- A reduction gear in a micro servo, turning freely on a fixed ground pin of 0.6 mm. Heights are above the boss that it stands on.
- Driven by a 9-tooth pinion, module 0.15, whose axis is 2.195 mm away; that pinion's teeth are free between 0.6 and 1.6.
- Drives a 31-tooth wheel, module 0.15, 3.02 mm away, between 0 and 0.7.
- Both centre distances include 0.02 of play. Pressure angle is 20 degrees; driving teeth are shifted out by 0.2 and driven teeth in by 0.2.
- A post in the cover keeps the gear down, from 1.6.
- Up to 0.39 mN m at a stall; about 28,000 rpm running free.
- Light grease, damp air. Yearly need: 300,000.

The centre distances settle the teeth. 2 x 2.175 / 0.15 gives 29 in the first pair, so my wheel has 20. 2 x 3.0 / 0.15 gives 40 in the second, so my pinion has 9.

The wheel must mesh high and the pinion low, so the gear hangs pinion down. It is 1.5 long: two faces of 0.7 with 0.1 between them. That leaves 0.1 under the cover's post.

I mould both sets of teeth in one piece of acetal, which runs on greased steel without a bush. The bore is 0.62, and 0.22 mm of plastic remains between it and the pinion's roots. It goes onto the pin pinion first, so that end has a small countersink as well as the wheel's.

Three gates feed the wheel evenly, which helps it to stay round. They sit in dimples 0.2 deep, away from the bore, so their scars can't rub on the post.

The part in build123d (millimetres):

```python
"""First gear, drawn upside down: the wheel's flat face is on z = 0, and the pinion's end, which stands on the boss, is at z = 1.5."""

import math
from build123d import *

def step(point, distance, angle):
    """The point that lies at a distance and an angle from another."""
    return (point[0] + distance * math.cos(math.radians(angle)), point[1] + distance * math.sin(math.radians(angle)))


RUNNING_PLAY = 0.02
END_PLAY, EDGE_BREAK = 0.05, 0.08
SMALL_LEAD_IN = 0.15
MESHES = [  # module, teeth of pinion and wheel, their addenda in modules, width
    (0.15, 9, 20, 1.1, 1.05, 0.7),
    (0.15, 9, 31, 1.1, 1.05, 0.7),
    (0.15, 9, 31, 1.1, 1.05, 0.75),
    (0.25, 7, 17, 1.0, 1.0, 1.05),
    (0.25, 7, 17, 1.0, 1.0, 2.35),
]
MODULES, PINIONS, WHEELS, PINION_ADDENDA, WHEEL_ADDENDA, FACES = zip(*MESHES)
PRESSURE_ANGLE, SHIFT, PINION_ROOT_ROOM, WHEEL_ROOT_ROOM = 20, 0.2, 0.1, 0.05  # each pinion is shifted out and its wheel in
WELL_Z = 13.4
WHEEL_GAP = 0.1
TIERS = [WELL_Z + WHEEL_GAP * k + sum(FACES[1:k]) for k in range(1, 5)]
WHEEL_Z = [TIERS[1], *TIERS]  # gear 1 hangs pinion down, so its wheel shares the tier of gear 3's
PIN_D = 0.6
PIN_2_L = 6
PIN_2_Z = 11.3
PIVOT_D = 1.0
PIVOT_H = 0.85
BLIND_BORE_H = PIN_2_Z + PIN_2_L + 2 * WHEEL_GAP - WHEEL_Z[3]
DIMPLE_D, DIMPLE_H, DIMPLES, DIMPLE_RING = 0.6, 0.2, 3, 0.6  # sunk gates in each wheel's web, on a ring of 0.6 x its pitch circle
ON_FLOOR = (Align.CENTER, Align.CENTER, Align.MIN)


def underside(point, z):
    """The place of a hole that goes up from a height."""
    return Plane((*point, z), z_dir=(0, 0, -1))


def gear_outline(module, teeth, shift, addendum, dedendum):
    """Involute teeth about the origin, the first on +X. Each gap ends in one full round, which runs into both flanks."""
    alpha = math.radians(PRESSURE_ANGLE)
    pitch_r = module * teeth / 2
    base_r, tip_r, root_r = pitch_r * math.cos(alpha), pitch_r + module * (addendum + shift), pitch_r - module * (dedendum - shift)

    def half_tooth(r):
        pressure = math.acos(min(base_r / r, 1))
        return math.degrees((math.pi / 2 + 2 * shift * math.tan(alpha)) / teeth + math.tan(alpha) - alpha - math.tan(pressure) + pressure)

    half_gap = math.radians(180 / teeth - half_tooth(base_r))
    round_r = root_r * math.cos(half_gap) / (1 - math.sin(half_gap))
    radial = base_r - round_r > module / 20  # a straight piece lies between the round and the involute
    start_r = base_r if radial else round_r
    with BuildSketch() as outline:
        with BuildLine():
            for k in range(teeth):
                middle = 360 * k / teeth
                flank = lambda r, side, turn=middle: step((0, 0), r, turn + side * half_tooth(r))
                for side in (-1, 1):
                    ThreePointArc(*(flank(r, side) for r in (start_r, (2 * start_r + tip_r) / 3, tip_r)))
                    if radial:
                        Line(flank(round_r, side), flank(base_r, side))
                RadiusArc(flank(tip_r, -1), flank(tip_r, 1), -tip_r)
                ThreePointArc(flank(round_r, 1), step((0, 0), root_r, middle + 180 / teeth), flank(round_r, -1, middle + 360 / teeth))
        make_face()
    return outline.sketch


def pinion_outline(mesh):
    return gear_outline(MODULES[mesh], PINIONS[mesh], SHIFT, PINION_ADDENDA[mesh], WHEEL_ADDENDA[mesh] + PINION_ROOT_ROOM)


def wheel_outline(mesh):
    return gear_outline(MODULES[mesh], WHEELS[mesh], -SHIFT, WHEEL_ADDENDA[mesh], PINION_ADDENDA[mesh] + WHEEL_ROOT_ROOM)


def gate_places(mesh):
    """Where a wheel is gated, in its flat face."""
    return [step((0, 0), DIMPLE_RING * MODULES[mesh] * WHEELS[mesh] / 2, 360 * k / DIMPLES) for k in range(DIMPLES)]


def gate_dimple():
    """Keeps the scar of a gate below the face."""
    return Solid.make_cone(DIMPLE_D / 2, DIMPLE_D / 2 - DIMPLE_H / 4, DIMPLE_H)


number = 1
axle_d = PIN_D

length = FACES[number - 1] + WHEEL_GAP + FACES[number] + (WHEEL_GAP - END_PLAY if number in (2, 3) else 0)
bore_r = (axle_d + RUNNING_PLAY) / 2
with BuildPart() as gear:
    extrude(wheel_outline(number - 1), amount=FACES[number - 1])
    extrude(pinion_outline(number), amount=length)
    if number == 4:
        with Locations((0, 0, length)):
            Cylinder(PIVOT_D / 2, PIVOT_H, align=ON_FLOOR)
        chamfer(gear.edges().group_by(Axis.Z)[-1], SMALL_LEAD_IN)
    with Locations(*gate_places(number - 1)):
        add(gate_dimple(), mode=Mode.SUBTRACT)
    with Locations(underside((0, 0), 0)):
        CounterSinkHole(bore_r, bore_r + SMALL_LEAD_IN, BLIND_BORE_H if number == 4 else length)
    if number == 1:  # it goes on pinion first
        with Locations((0, 0, length)):
            CounterSinkHole(bore_r, bore_r + EDGE_BREAK, length)

result = gear.part
```
